Please design the loading deck of a rail cart that carries 50 t. Loads are dragged across it, so it must be smooth and unbroken. They are spread out, or lie on stiff bearers that pass their weight to two girders below.

Measured from the cart's centre, the frame underneath ends at the outer faces of two edge channels, 1,245 mm to each side, and of two end plates, 2,745 mm to each end. The girders' top flanges are 356 mm wide, with their middles at 752 mm. Cross members stand at most 575 mm apart. All of these are welded to the deck's underside. The cart may not exceed 2,800 × 6,100 mm. It works indoors, and we need 60 decks a year.

This is one flat sheet of S235, laser-cut, with no holes to catch a dragged load. It measures 2,500 × 5,500 mm, so it stands 5 mm beyond the frame all round. That lip gives the welds along the channels and end plates a corner to sit in. The four corners are rounded to 5 mm.

The thickness is 15 mm. Spread evenly, 50 t is 490,500 N / (2,500 × 5,500) = 0.036 N/mm². A strip across the widest gap of 575 mm then bends by 0.036 × 575² / 8 = 1,490 N mm per mm of width. Divided by 15² / 6, that is 40 MPa, far below the steel's 235, which leaves something for wear and knocks. Loads on bearers go to the girders and ask little of the plate.

The part in build123d (millimetres):

```python
"""Deck plate."""

from build123d import *

DECK_W = 2500
DECK_L = 5500
DECK_LIP = 5
PLATE = 15


def outline(points, rounds=()):
    """A closed outline; rounds: (index of a corner, radius)."""
    with BuildSketch() as sketch:
        with BuildLine():
            Polyline(*points, close=True)
        make_face()
        for index, radius in rounds:
            fillet(sketch.vertices().sort_by_distance((*points[index], 0))[0], radius)
    return sketch.sketch


def oblong(x0, x1, y0, y1, radius=0):
    return outline([(x0, y0), (x1, y0), (x1, y1), (x0, y1)], [(k, radius) for k in range(4) if radius])


shape = oblong(-DECK_W / 2, DECK_W / 2, -DECK_L / 2, DECK_L / 2, DECK_LIP)
thickness = PLATE
holes = ()

with BuildPart() as part:
    with BuildSketch():
        add(shape)
        for x, y, d in holes:
            with Locations((x, y)):
                Circle(d / 2, mode=Mode.SUBTRACT)
    extrude(amount=thickness / 2, both=True)

result = part.part
```
